The fixed half of a roof seam clamp; it carries the solar modules. Datum: x = 0 on the seam's mid-plane, z = 0 lies 10.5 mm below the bulb's centre.

- Seam: hollow bulb, 17 to 18.5 mm, stem up to 5 mm. Grip its +x side.
- Jaw: 80 mm long, on a 5 mm bead at x −1.4, z 49.5; swings to −x. Web x −3.9 to −1.2. Shut, bore to x −8.15, stop face at x 0, z 20.0 to 20.6.
- Screw: M8 along x at z 29.1, mid-length, from −x. Pull 2.0 kN, 0.91 at the bead; at worst 4.9 kN, when it may bend.
- Module clamp foot on top, 50 mm long: channel opening 12.5 mm, depth 12.7, floor 11.4, width under the lips 16.9; lips 3.2 deep, 2.5 at the root.
- Loads: 1.5 kN down, 1 kN up.
- Outdoors, 25 years.
- 100,000 a year.

Channel, bead seat and seam grip all run straight along the seam, so one extruded section in 6063-T6 makes them all, sawn to 80 mm.

The bead turns in a 5.4 mm socket that wraps about 250 degrees. Its 4.2 mm opening is too narrow for the bead and faces down and outwards, for the jaw's web.

Below the socket the web is 2.7 mm thick. At the top of the tapped band the screw's pull bends it to 910 × 12.7/(80 × 2.7²/6) = 119 MPa, against 170 MPa proof (T6). On a stiff bulb, 4.9 kN leaves a lasting set. The band is 4.3 mm thick; its M8 thread strips at about 12 kN, against 4.9 kN.

The shell has a 9.25 mm radius for the largest bulb and reaches x 8.15, so the shut bore of 16.3 mm still grips a 17 mm bulb. Its rib meets the jaw's at x = 0 and limits the squeeze.

The part in OpenSCAD (millimetres):

```openscad
// Body.

$fn = 96;

LENGTH = 80;
HEIGHT = 72.5;
EDGE_R = 0.4;  // hook tips and ribs take the least radius of an extrusion die
ROUND_R = 0.8;
BLEND_R = 1.2;
BULB_MIN = 17;  // the hollow sheet bulbs that the clamp is for
BULB_MAX = 18.5;
SQUEEZE = 0.7;  // closing travel that is left when the shells touch the smallest bulb
BORE_W = BULB_MIN - SQUEEZE;
BORE_Z = 10.5;
SHELL_R = BULB_MAX / 2;
SHELL = 2.6;
SHELL_X = BORE_W / 2 - SHELL_R;
MOUTH = 5.8;
RIB_Z = 21;  // top of the ribs, which meet above the bulb and keep it from being crushed
WEB = 2.7;
WEB_GAP = 2.4;
WEB_IN = WEB_GAP / 2;
WEB_OUT = WEB_IN + WEB;
BAND = 4.3;  // the body's web where it is tapped
BAND_Z = 36.5;
BEAD_R = 2.5;
HINGE_X = BEAD_R - WEB_OUT;
HINGE_Z = 49.5;
HINGE_PLAY = 0.4;  // on the diameter
SOCKET_R = BEAD_R + HINGE_PLAY / 2;
LIP = 1.4;  // wall of the socket's front lip and of the ledge under the bead
LIP_DROP = 0.4;
LIP_R = 0.6;
KNUCKLE_R = (WEB_OUT - HINGE_X + SOCKET_R + LIP) / 2;
KNUCKLE_X = WEB_OUT - KNUCKLE_R;
NECK = 2.7;
TOP_W = 31;
FLANGE = 2;
OPENING = 12.5;
HOOK = 3.2;
HOOK_ROOT = 2.5;
FLOOR_W = 11.4;
DEPTH = 12.7;
WALL = 1.9;
WALL_ANGLE = 15;
SCREW_D = 8;
SCREW_Z = 29.1;
eps = 0.1;

// The direction from one point to another.
function heading(from, to) = atan2(to.y - from.y, to.x - from.x);

// Points along an arc, clockwise if the end angle is the smaller one.
function arc(centre, r, start, end) =
    let (n = max(1, ceil(abs(end - start) / 360 * $fn)))
    [for (i = [0:n]) let (a = start + (end - start) * i / n) centre + r * [cos(a), sin(a)]];

// The corner b between a and c, rounded to radius r.
function corner(a, b, c, r) =
    let (
        u = (a - b) / norm(a - b),
        v = (c - b) / norm(c - b),
        half = acos(u * v) / 2,
        centre = b + (u + v) / norm(u + v) * r / sin(half),
        start = heading(centre, b + u * r / tan(half))
    )
    arc(centre, r, start, start - sign(cross(u, v)) * (180 - 2 * half));

// The point at x on a circle, above (1) or below (-1) its middle.
function on_circle(centre, r, x, side) =
    [x, centre.y + side * sqrt(pow(r, 2) - pow(x - centre.x, 2))];

// The point at height z on the left half of a circle.
function left_of(centre, r, z) =
    [centre.x - sqrt(pow(r, 2) - pow(z - centre.y, 2)), z];

// The point at height z on the channel's wall, so far out from its inner face.
function on_wall(z, offset = 0) =
    [FLOOR_W / 2 + (z - HEIGHT + DEPTH) * tan(WALL_ANGLE) + offset / cos(WALL_ANGLE), z];

// Shell, rib and web, with the band that is tapped.
module leg_section() {
    lip_x = MOUTH / 2;
    outer_r = SHELL_R + SHELL;
    band_x = WEB_IN + BAND;
    web_top = BAND_Z + ROUND_R;
    shell = [SHELL_X, BORE_Z];

    // centres of the fillets that run into the shell's arcs
    lip_outer = on_circle(shell, outer_r - BLEND_R, lip_x + BLEND_R, -1);
    lip_inner = on_circle(shell, SHELL_R + ROUND_R, lip_x + ROUND_R, -1);
    band_root = on_circle(shell, outer_r + EDGE_R, band_x + EDGE_R, 1);
    rib_tip = on_circle(shell, SHELL_R + EDGE_R, EDGE_R, 1);

    band_low = [band_x, BAND_Z - BAND + WEB];
    band_high = [WEB_OUT, BAND_Z];

    polygon(concat(
        arc(lip_outer, BLEND_R, -180, heading(shell, lip_outer)),
        arc(shell, outer_r, heading(shell, lip_outer), heading(shell, band_root)),
        arc(band_root, EDGE_R, heading(shell, band_root) + 180, 180),
        corner([band_x, BORE_Z], band_low, band_high, ROUND_R),
        corner(band_low, band_high, [WEB_OUT, HINGE_Z], ROUND_R),
        [[WEB_OUT, web_top], [WEB_IN, web_top]],
        arc([WEB_IN - EDGE_R, RIB_Z + EDGE_R], EDGE_R, 0, -90),
        arc([EDGE_R, RIB_Z - EDGE_R], EDGE_R, 90, 180),
        arc(rib_tip, EDGE_R, 180, heading(shell, rib_tip) + 180),
        arc(shell, SHELL_R, heading(shell, rib_tip), heading(shell, lip_inner)),
        arc(lip_inner, ROUND_R, heading(shell, lip_inner) + 180, 180)
    ));
}

// Neck, floor, walls and hooked flanges.
module channel_section() {
    floor_z = HEIGHT - DEPTH;
    under = floor_z - WALL;
    blends = [[NECK / 2, under], on_wall(under, WALL), on_wall(HEIGHT - FLANGE, WALL)];
    rounds = [[TOP_W / 2, HEIGHT - FLANGE], [TOP_W / 2, HEIGHT], [OPENING / 2, HEIGHT]];
    edges = [[OPENING / 2, HEIGHT - HOOK], on_wall(HEIGHT - HOOK_ROOT), on_wall(floor_z)];
    path = concat([[NECK / 2, HINGE_Z]], blends, rounds, edges, [[0, floor_z]]);
    radii = [BLEND_R, BLEND_R, BLEND_R, ROUND_R, ROUND_R, ROUND_R, EDGE_R, EDGE_R, EDGE_R];

    // the neck's root on the knuckle
    knuckle = [0, HINGE_Z];
    neck_root = on_circle(knuckle, KNUCKLE_R + BLEND_R, NECK / 2 + BLEND_R, 1);

    half = concat(
        arc(neck_root, BLEND_R, heading(knuckle, neck_root) + 180, 180),
        [for (i = [1:len(path) - 2]) each corner(path[i - 1], path[i], path[i + 1], radii[i - 1])]
    );
    polygon(concat(half, [for (i = [len(half) - 1:-1:0]) [-half[i].x, half[i].y]]));
}

// The knuckle over the bead, its front lip, the ledge under the bead and the upper web.
module socket_section() {
    ledge_x = HINGE_PLAY / 2 - WEB_IN;
    ledge_r = SOCKET_R + LIP;
    hinge = [HINGE_X, HINGE_Z];
    knuckle = [KNUCKLE_X, HINGE_Z];

    // centres of the fillets on lip and ledge
    lip_z = HINGE_Z - LIP_DROP + LIP_R;
    lip_outer = left_of(knuckle, KNUCKLE_R - LIP_R, lip_z);
    lip_inner = left_of(hinge, SOCKET_R + LIP_R, lip_z);
    ledge_top = on_circle(hinge, SOCKET_R + EDGE_R, ledge_x + EDGE_R, -1);
    ledge_bottom = on_circle(hinge, ledge_r - EDGE_R, ledge_x + EDGE_R, -1);
    ledge_root = on_circle(hinge, ledge_r + EDGE_R, WEB_IN - EDGE_R, -1);

    polygon(concat(
        [[WEB_IN, BAND_Z], [WEB_OUT, BAND_Z]],
        arc(knuckle, KNUCKLE_R, 0, heading(knuckle, lip_outer)),
        arc(lip_outer, LIP_R, heading(knuckle, lip_outer), 270),
        arc(lip_inner, LIP_R, 270, heading(hinge, lip_inner) + 180),
        arc(hinge, SOCKET_R, heading(hinge, lip_inner), heading(hinge, ledge_top)),
        arc(ledge_top, EDGE_R, heading(hinge, ledge_top) + 180, 180),
        arc(ledge_bottom, EDGE_R, -180, heading(hinge, ledge_bottom)),
        arc(hinge, ledge_r, heading(hinge, ledge_bottom), heading(hinge, ledge_root)),
        arc(ledge_root, EDGE_R, heading(hinge, ledge_root) + 180, 0)
    ));
}

module body() {
    difference() {
        rotate([90, 0, 0])
            linear_extrude(LENGTH, center = true)
                union() {
                    leg_section();
                    socket_section();
                    translate([KNUCKLE_X, 0]) channel_section();
                }
        // tapped M8-6H (ISO 965) through the band
        translate([WEB_IN - eps, 0, SCREW_Z])
            rotate([0, 90, 0])
                cylinder(d = SCREW_D, h = BAND + 2 * eps);
    }
}

body();
```
